Outer half of a toy robot's gearbox, next to the wheel. x runs from the output shaft toward the motor, z from the seam into this half.

- Outside: flat at z 9.4, 22.5 high; M3 screws cross at x 20.5, y ±8.75.
- Output shaft: 5.4 diameter, growing inward by 0.6° draft; up to 12 N here.
- Gear pin: 2 diameter, at x 12, fixed here, ending at z 7.6.
- Crown gear on the pin: hub end at z 4.9, rim back at z 4.6, radius 8.8. The motor pushes its rim at x 20.
- Second gear on the shaft: radius 9.6, underside at z 1.3, needs end support.
- Motor: 20.1 round, 15.1 over flats, front at x 25.2, boss 6.1 x 1.6, axis in the seam.
- Motor strap: window 4.8 wide, x 30.2 to 35.1, 8.8 from the seam.
- The lid must align within 0.1. Its sockets for this half's pegs are 1.6 wide; its two 1.7 tapping screws, at x 23.1, y ±5.4, end at z 6.3.
- 40,000 a year. All in mm.

The outer bearing, the pin and half of the motor seat must hold their places to each other, so one ABS moulding carries them, with 1.2 mm floor and 0.6° draft. It opens straight, without slides.

The shaft bore is 4.1 mm long with 0.12 mm of play: 12 N / (5.4 x 4.1) = 0.5 MPa. The pin is pushed 2.7 mm into a bore 0.02 mm tight.

From the shaft boss a part-ring rises to 0.1 mm below the second gear. It is cut away beyond x 1.5, where the crown gear's rim turns. A 6 mm rib stands 0.1 mm behind that rim at x 19.8, so the motor's push can't tip the gear far.

Four pegs of 1.5 mm align the lid, and two 1.2 mm pilots take its screws. A hook on the neck, 2 mm high and ramped toward the motor, catches the strap. The nose carries a lug with a 2.2 mm hole.

The model, in CadQuery:

```python
"""Case base. The outer half, with the long bearing next to the wheel. It carries the gear pin, the crown gear's steady and a saddle that the second gear bears on.

The part is built with z from the seam into this half. The heights given for the gears, the shaft and the pin count the other way, from the seam toward the lid, so those in this half are negative."""

from math import radians, sqrt, tan
import cadquery as cq

DRAFT = 0.6  # degrees, on moulded walls
SLIP = 0.1  # locating fits in mouldings
SNUG = 0.04  # on the round faces that centre a push fit; half of it in hard plastics
LEAD_IN = 0.3
ROOT_R = 0.35  # inside corners of mouldings
CASE_W, CASE_H = 18.8, 22.5
CASE_NOSE, CASE_BACK, NOSE_R = 11, 26, 4.5
CASE_EDGE_R = 0.5
SEAM = 0.1  # each half's share of the seam line
NECK_END, NECK_FLAT = 37, 8.7
LUG_L, LUG_W, LUG_T, LUG_GAP, LUG_HOLE, LUG_R = 4, 5, 1.4, 0.2, 2.2, 1
HOOK_X, HOOK_L, HOOK_W, HOOK_H = 30.5, 3.2, 4, 2
HOOK_WINDOW = 2
MOUNT_X, MOUNT_PITCH, MOUNT_HOLE = 20.5, 17.5, 3.1  # TT gearmotor's M3 mounting holes
PIN_X = 12  # centre distance of all spur pairs
CASE_WALL = 1.2  # the floor's thickness
ROOM_R = 10
ROOM_SIDE = [(17.9, ROOM_R), (17.9, 7.4), (21.3, 4.4), (21.3, 3.5), (24, 3.5)]  # round the screw bosses
DOWELS, DOWEL_D, DOWEL_H = ((-8.2, 8.3), (23.7, 9)), 1.5, 2.5  # a pair at each end
CASE_SCREW_AT = (23.1, 5.4)
CASE_PILOT = 1.2
PIN_D, PIN_L, PIN_TOP = 2, 18, 10.4  # pushed home in the base and shut in by the lid, without play in either socket
PIN_BOSS_D, SHAFT_BOSS_D, SHAFT_BOSS_Z = 4.4, 8.4, 5.3
SADDLE_BORE, SADDLE_X = 6, 1.5  # the saddle on the base's shaft boss is cut back here for the crown gear
STEADY_R, STEADY = 7.8, (1, 6)  # a rib behind the crown gear's rim, opposite the motor pinion
FLOOR_Z = CASE_W / 2 - CASE_WALL
BORE_PLAY = 0.12  # on the diameter, in each greased bore; the bores follow the draft of their journals
END_PLAY = 0.1  # at each end of the output shaft's stack, and behind the crown gear's rim
STACK_PLAY = 0.2  # between two gears, and between the third gear and the lid
CROWN_BACK_Z = -4.6
CROWN_Z = (-4.9, 1.7, 2.9)  # hub end, pinion end, collar end; the motor pinion's thrust keeps the hub on its boss
SECOND_Z = (-1.3, 1.2, 5.2)  # wheel from, wheel to, pinion end
OUTPUT_Z = (SECOND_Z[2] + STACK_PLAY, 7.9)
SHAFT_D = 5.4
SHAFT_OUT = 9
WHEEL_FLAT_L, DISC_FLAT_L = 7.5, 4  # lengths of the shaft's flats, at the wheel and at its far end; a shoulder ends each
SHAFT_END = CASE_W / 2 + SHAFT_OUT
WHEEL_SHOULDER, DISC_SHOULDER = WHEEL_FLAT_L - SHAFT_END, SHAFT_END - DISC_FLAT_L
MOTOR_X = 25.2
MOTOR_D = 20.1
MOTOR_FLATS = 15.1
MOTOR_BOSS = (6.1, 1.6)
SIDES = (-1, 1)


def lean(height):
    """What a drafted wall leans in over its height."""
    return height * tan(radians(DRAFT))


def both_sides(x, y, z=0):
    return [(x, side * y, z) for side in SIDES]


def facing_down(x, z):
    """A workplane at that place, to extrude toward the seam."""
    return cq.Workplane(cq.Plane((x, 0, z), (1, 0, 0), (0, 0, -1)))


def flatted(diameter, flats, plane):
    """A circle with two flats, which face y."""
    r, y = diameter / 2, flats / 2
    x = sqrt(r**2 - y**2)
    return (
        cq.Workplane(plane)
        .moveTo(x, -y)
        .threePointArc((r, 0), (x, y))
        .lineTo(-x, y)
        .threePointArc((-r, 0), (-x, -y))
        .close()
    )


def core_pin(diameter, bottom, top, wide="top"):
    """A moulded hole: it has that diameter at one end and opens by the draft toward the wide one."""
    radii = (diameter / 2, diameter / 2 + lean(top - bottom))
    if wide == "bottom":
        radii = radii[::-1]
    return cq.Workplane(obj=cq.Solid.makeCone(*radii, top - bottom, pnt=cq.Vector(0, 0, bottom)))


def journal_d(z):
    """The output shaft's diameter at z: it grows by the draft from each shoulder toward the gear."""
    return SHAFT_D + 2 * lean(z - WHEEL_SHOULDER if z < OUTPUT_Z[0] else DISC_SHOULDER - z)


def journal_bore(mouth, end):
    """A running bore for the output shaft between two heights, with a lead-in at its mouth."""
    throat = mouth + (LEAD_IN if end > mouth else -LEAD_IN) / 2
    radius = lambda z: (journal_d(z) + BORE_PLAY) / 2
    return (
        cq.Workplane("XZ")
        .polyline([(0, mouth), (radius(mouth) + LEAD_IN / 2, mouth), (radius(throat), throat), (radius(end), end), (0, end)])
        .close()
        .revolve(360, (0, 0), (0, 1))
    )


def plain_bore(diameter, bottom, top):
    """A straight bore with a lead-in at its lower end."""
    r = diameter / 2
    return (
        cq.Workplane("XZ")
        .polyline([(0, bottom), (r + LEAD_IN, bottom), (r, bottom + LEAD_IN), (r, top), (0, top)])
        .close()
        .revolve(360, (0, 0), (0, 1))
    )


def gear_room():
    """The hollow of a case half that the gears turn in."""
    (x1, _), (_, y1), (x2, y2), _, (x3, y3) = ROOM_SIDE
    x0, y0 = x1 - (x2 - x1) / 2, y1 + (y1 - y2) / 2  # the slanting walls run on into the round part
    round_part = (
        cq.Workplane("XY")
        .moveTo(0, -ROOM_R)
        .lineTo(x1, -ROOM_R)
        .lineTo(x1, ROOM_R)
        .lineTo(0, ROOM_R)
        .threePointArc((-ROOM_R, 0), (0, -ROOM_R))
        .close()
        .extrude(FLOOR_Z, taper=DRAFT)
    )
    slanted_part = (
        cq.Workplane("XY")
        .polyline([(0, -y0), (x0, -y0), (x2, -y2), (x2, y2), (x0, y0), (0, y0)])
        .close()
        .extrude(FLOOR_Z, taper=DRAFT)
    )
    end_part = cq.Workplane("XY").rect(x3, 2 * y3, centered=(False, True)).extrude(FLOOR_Z, taper=DRAFT)
    return (
        round_part.union(slanted_part)
        .union(end_part)
        .edges()
        .filter(lambda edge: edge.Center().z > 0.1 and (edge.Center().z > FLOOR_Z - 0.1 or edge.Center().x > 1))
        .fillet(ROOT_R)
    )


def motor_room(end=NECK_END + 1):
    """The hollow of a case half's neck, with the seat for the motor's front boss and a lead-in at its mouth."""
    flat = (MOTOR_FLATS + SLIP) / 2
    seat = MOTOR_X - lean(flat) / 2
    boss = cq.Workplane("YZ", origin=(seat + CASE_WALL, 0, 0)).circle((MOTOR_BOSS[0] + SLIP) / 2).extrude(-3 * CASE_WALL)
    mouth = cq.Plane((NECK_END, 0, 0), (0, 1, 0), (-1, 0, 0))
    return (
        cq.Workplane("XY", origin=(seat, 0, 0))
        .rect(end - seat, CASE_H, centered=(False, True))
        .extrude(flat, taper=DRAFT)
        .intersect(cq.Workplane("YZ").circle((MOTOR_D + SLIP) / 2).extrude(end))
        .union(boss)
        .union(flatted(MOTOR_D + 2 * LEAD_IN, MOTOR_FLATS + 2 * LEAD_IN, mouth).extrude(3 * LEAD_IN, taper=25))
    )


def case_half():
    """What base and lid share; both are built with the seam at z = 0 and the outer face on top."""
    neck = (
        cq.Workplane("XY", origin=(CASE_BACK - 1, 0, 0))
        .rect(NECK_END - CASE_BACK + 1, CASE_H + 1, centered=(False, True))
        .extrude(NECK_FLAT, taper=DRAFT)
        .intersect(cq.Workplane("YZ").circle(CASE_H / 2 - SEAM).extrude(NECK_END + 1))
    )
    outline = cq.Sketch().rect(CASE_NOSE + CASE_BACK, CASE_H).vertices("<X").fillet(NOSE_R)
    half = (
        cq.Workplane("XY", origin=((CASE_BACK - CASE_NOSE) / 2, 0, 0))
        .placeSketch(outline)
        .extrude(CASE_W / 2, taper=DRAFT)
        .faces(">Z")
        .edges()
        .fillet(CASE_EDGE_R)
        .faces("<Z")
        .edges()
        .chamfer(SEAM)
        .union(neck)
    )
    lug = (
        cq.Workplane("XY", origin=(-CASE_NOSE - LUG_L, 0, LUG_GAP))
        .rect(LUG_L + CASE_WALL / 2, LUG_W, centered=(False, True))
        .extrude(LUG_T)
        .edges("|Z and <X")
        .fillet(LUG_R)
        .faces(">Z")
        .workplane(origin=(-CASE_NOSE - LUG_L / 2, 0, 0))
        .hole(LUG_HOLE)
    )
    hook = (  # hook for the strap, with a ramp toward the motor
        cq.Workplane("XZ", origin=(HOOK_X, 0, NECK_FLAT))
        .polyline([(0, 0), (HOOK_L, 0), (HOOK_L / 3, HOOK_H), (LEAD_IN, HOOK_H), (0, HOOK_H - LEAD_IN)])
        .close()
        .extrude(HOOK_W / 2, both=True)
    )
    window = cq.Workplane("XY", origin=(HOOK_X - HOOK_WINDOW / 2, 0, NECK_FLAT - 2 * CASE_WALL)).box(
        HOOK_WINDOW, HOOK_W, 2 * CASE_WALL, centered=(True, True, False)
    )
    half = half.union(lug).union(hook).cut(window).cut(gear_room()).cut(motor_room())
    for spot in both_sides(MOUNT_X, MOUNT_PITCH / 2):
        half = half.cut(core_pin(MOUNT_HOLE, 0, CASE_W / 2).translate(spot))
    return half


def dowel_spots():
    return [spot for pair in DOWELS for spot in both_sides(*pair)]


pin_z, saddle_z, steady_z = -CROWN_Z[0], END_PLAY - SECOND_Z[0], END_PLAY - CROWN_BACK_Z
base = case_half()
for x, z, diameter in ((PIN_X, pin_z, PIN_BOSS_D), (0, SHAFT_BOSS_Z, SHAFT_BOSS_D)):
    base = base.union(cq.Workplane("XY", origin=(x, 0, z)).circle(diameter / 2).extrude(FLOOR_Z - z))

outer_r, inner_r = SHAFT_BOSS_D / 2, SADDLE_BORE / 2
outer_y, inner_y = sqrt(outer_r**2 - SADDLE_X**2), sqrt(inner_r**2 - SADDLE_X**2)
saddle = (
    facing_down(0, SHAFT_BOSS_Z)
    .moveTo(SADDLE_X, outer_y)
    .threePointArc((-outer_r, 0), (SADDLE_X, -outer_y))
    .lineTo(SADDLE_X, -inner_y)
    .threePointArc((-inner_r, 0), (SADDLE_X, inner_y))
    .close()
    .extrude(SHAFT_BOSS_Z - saddle_z, taper=DRAFT)
)
steady = (
    facing_down(PIN_X + STEADY_R, FLOOR_Z)
    .slot2D(STEADY[1], STEADY[0], 90)
    .extrude(FLOOR_Z - steady_z, taper=DRAFT)
)
base = (
    base.union(saddle)
    .union(steady)
    .cut(journal_bore(-SHAFT_BOSS_Z, -CASE_W / 2).rotate((0, 0, 0), (1, 0, 0), 180))
    .cut(plain_bore(PIN_D - SNUG / 2, pin_z, PIN_L - PIN_TOP).translate((PIN_X, 0, 0)))
)
for spot in both_sides(*CASE_SCREW_AT):
    base = base.cut(core_pin(CASE_PILOT, 0, FLOOR_Z, wide="bottom").translate(spot))
for spot in dowel_spots():
    base = base.union(cq.Workplane("XY", origin=spot).circle(DOWEL_D / 2).extrude(-DOWEL_H))
    base = base.cut(core_pin(DOWEL_D + SLIP, 2 * CASE_WALL, CASE_W / 2).translate(spot))
base = base.faces("<Z").edges().chamfer(LEAD_IN)

result = base
```
